This pinion sits on an upright servo motor and turns the base joint of a large robot arm. All levels are measured downward from the motor's mounting face.

- Motor shaft: 35 mm, shoulder at 6 mm, end at 70 mm, with an M12 thread in its end. Its key is 10 mm wide, 3 mm proud, and lies from 11 to 65 mm.
- Mating gear: 104 teeth, module 2.5, 20° pressure angle, face from 61 to 84 mm, axis 160 mm away.
- Room: 76 mm across from 55 mm down to a floor at 90 mm, which is the end face of the reducer. Whatever holds the pinion must fit above that floor too.
- Peak torque 63 N m, in both directions, up to 2,900 rpm.
- Runs in grease; must come off with the motor.
- 300 a year.

A centre distance of 160 mm with 104 teeth leaves 24 teeth on the pinion. At 63 N m the tooth force is 63/0.030 = 2.1 kN, roughly 110 MPa at the root over the gear's 23 mm face. Reversing contact under grease calls for hard flanks, so it is 16MnCr5: turned, hobbed, broached, case-hardened, with the bore ground afterward.

The teeth are 30 mm wide and overlap the gear at both ends, so height errors do not shorten the contact. A 52 mm hub carries the bore up to the motor's shoulder, 80 mm in all.

The lower end has a recess, 44 mm wide and 15 deep, for a washer and most of the M12 screw's head. Its floor lies 1 mm beyond the shaft's end, so the screw clamps the pinion and not the shaft. About 4.9 mm of metal remains between recess and tooth roots. The keyway runs right through, as broaching needs.

The model, in CadQuery:

```python
"""Swing pinion. Z = 0 is its lower end, 86 mm below the motor's mounting face, and z runs up toward the motor."""

import math
import cadquery as cq


def polar(radius, angle):
    return (radius * math.cos(math.radians(angle)), radius * math.sin(math.radians(angle)))


LEAD = 0.5
KEYWAY_DEPTH = 3.3
MOTOR_SHAFT, MOTOR_KEY = 35, 10
MOTOR_SHOULDER = 6
SWING_LENGTH = 101
HUB_PROUD = 6
MODULE, TEETH, WIDTH = 2.5, 24, 30
BACKLASH, PRESSURE_ANGLE = 0.12, 20
DECK_TOP = 329
TURRET_TOP = 520


def flank(module, teeth, radius):
    """Half the angle of an involute tooth at that radius."""
    base = module * teeth / 2 * math.cos(math.radians(PRESSURE_ANGLE))
    involute = [math.tan(a) - a for a in (math.radians(PRESSURE_ANGLE), math.acos(min(base / radius, 1)))]
    return math.degrees((math.pi * module / 2 - BACKLASH) / (module * teeth) + involute[0] - involute[1])


def tooth_radii(module, teeth, addendum=1):
    """Root, foot of the involute, its middle, and tip."""
    pitch = module * teeth / 2
    root, tip = pitch - 1.25 * module, pitch + addendum * module
    foot = max(pitch * math.cos(math.radians(PRESSURE_ANGLE)), root + 0.3 * module)
    return root, foot, (foot + tip) / 2, tip


def spur(module, teeth, width):
    """Involute teeth from z = 0 up, one tooth on +x."""
    radii, step = tooth_radii(module, teeth), 360 / teeth
    outline = cq.Workplane("XY")
    for k in range(teeth):
        rise, fall = ([polar(r, k * step + side * flank(module, teeth, r)) for r in radii] for side in (-1, 1))
        outline = outline.moveTo(*rise[0]) if k == 0 else outline.lineTo(*rise[0])
        outline = (
            outline.lineTo(*rise[1])
            .threePointArc(rise[2], rise[3])
            .lineTo(*fall[3])
            .threePointArc(fall[2], fall[1])
            .lineTo(*fall[0])
        )
    return outline.close().extrude(width)


SWING_GEAR_AT = DECK_TOP + SWING_LENGTH + HUB_PROUD
SWING_PINION_LENGTH = TURRET_TOP - MOTOR_SHOULDER - SWING_GEAR_AT + 2
SWING_PINION_RECESS = 15

hub = (
    cq.Workplane("XY", origin=(0, 0, WIDTH))
    .circle(52 / 2)
    .extrude(SWING_PINION_LENGTH - WIDTH)
)

recess, shaft = 44 / 2, MOTOR_SHAFT / 2
bore = (
    cq.Workplane("XZ")
    .polyline([
        (0, 0),
        (recess + LEAD, 0),
        (recess, LEAD),
        (recess, SWING_PINION_RECESS),
        (shaft + LEAD, SWING_PINION_RECESS),
        (shaft, SWING_PINION_RECESS + LEAD),
        (shaft, SWING_PINION_LENGTH - LEAD),
        (shaft + LEAD, SWING_PINION_LENGTH),
        (0, SWING_PINION_LENGTH),
    ])
    .close()
    .revolve(360, (0, 0, 0), (0, 1, 0))
)

keyway = cq.Workplane("XY").box(
    shaft + KEYWAY_DEPTH, MOTOR_KEY, SWING_PINION_LENGTH, centered=(False, True, False)
)

result = spur(MODULE, TEETH, WIDTH).union(hub).cut(bore).cut(keyway)
```
